- Ties the left and right landing legs of a spraying drone together. The front one also carries a tray of pumps; both should be the same part.
- Datum: middle of the brace, on its axis.
- Legs: 18 mm tubes, bolted at x = ±185 mm with M4. The bolts point along the drone, tilted 22° above level.
- Tray: lies flat on top, held by vertical M4 bolts at x = −60, 60 and 130 mm.
- The tray's bolts bring down about 40 N in a hard landing; the legs pull and push along the brace.
- Splashed with chemicals, shaken by the rotors.
- Make 10,000 a year.

A tube with flattened ends needs no end fittings. The shape comes from 14 × 1 mm 6061 tube, pressed flat over 26 mm at each end and pierced for the leg bolts, 370 mm apart. Each flat runs 9 mm past its hole. The ends are annealed before pressing, as 6061 in its usual T6 temper would crack at the folds.

The flats lie square to the tilted leg bolts, while the tray bolts are vertical, so the tray holes are drilled about 68° round from the end holes.

The tray bolts mustn't crush a 1 mm wall. The upper wall is opened to 6.2 mm for a sleeve that stands on the lower wall, where the hole is 4.5 mm. Those holes make the weakest section, with about 60 mm³ left. With 20 N at each of the two inner bolts, 125 mm from the leg, it sees 2.5 N m, or 42 MPa. The rear brace has the same holes and leaves them empty, which saves a second part. Anodised.

The part in CadQuery (millimetres):

```python
"""Cross brace. The origin is the brief's datum, but z runs along the leg bolts, forward and up on the front brace; true up lies 68 degrees from z, toward +y."""

import math
import cadquery as cq

CLEARANCE = {3: 3.4, 4: 4.5, 5: 5.5}

BOLT_X = 158
LEG_LEAN, LEG_SPLAY = math.radians(22), math.radians(9)
CROSS_BRACE = 14
BRACE_WALL = 1
BRACE_FLAT = 26
BRACE_END = 9
SLEEVE_HOLE = 6.2
CROSS_DOWN = 186
TRAY_BOLTS = (-60, 60, 130)

CROSS_HALF = BOLT_X + CROSS_DOWN * math.sin(LEG_SPLAY) * math.cos(LEG_LEAN)
CROSS_TILT = math.atan(math.tan(LEG_LEAN) / math.cos(LEG_SPLAY))
UP = cq.Vector(0, math.cos(CROSS_TILT), math.sin(CROSS_TILT))


def brace(d, half):
    """A tube with both ends pressed flat for a bolt."""
    flat_from = half + BRACE_END - BRACE_FLAT
    round_to, wide = flat_from - 1.2 * d, math.pi * (d - BRACE_WALL) / 2 + BRACE_WALL

    def body(inset):
        """Half the tube's length, up to the flat, with its section smaller by the inset."""
        taper = (
            cq.Workplane("YZ", origin=(round_to, 0, 0))
            .slot2D(d - inset + 0.02, d - inset)
            .workplane(offset=flat_from - round_to)
            .slot2D(wide - inset, 2 * BRACE_WALL - inset)
            .loft()
        )
        straight = cq.Workplane("YZ").slot2D(d - inset + 0.02, d - inset).extrude(round_to)
        return straight.union(taper)

    flat = (
        cq.Workplane("YZ", origin=(flat_from, 0, 0))
        .slot2D(wide, 2 * BRACE_WALL)
        .extrude(BRACE_FLAT)
    )
    bolt = cq.Workplane("XY", origin=(half, 0, 0)).circle(CLEARANCE[4] / 2).extrude(d, both=True)
    return (
        body(0)
        .cut(body(2 * BRACE_WALL - 0.02))
        .union(flat)
        .cut(bolt)
        .mirror("YZ", union=True)
    )


tube = brace(CROSS_BRACE, CROSS_HALF)

for d, depth in ((CLEARANCE[4], CROSS_BRACE), (SLEEVE_HOLE, 3)):
    top = cq.Plane(origin=UP * (CROSS_BRACE / 2 + 0.5), xDir=(1, 0, 0), normal=UP * -1)
    bores = (
        cq.Workplane(top)
        .pushPoints([(x, 0) for x in TRAY_BOLTS])
        .circle(d / 2)
        .extrude(depth + 0.5)
    )
    tube = tube.cut(bores)

result = tube
```
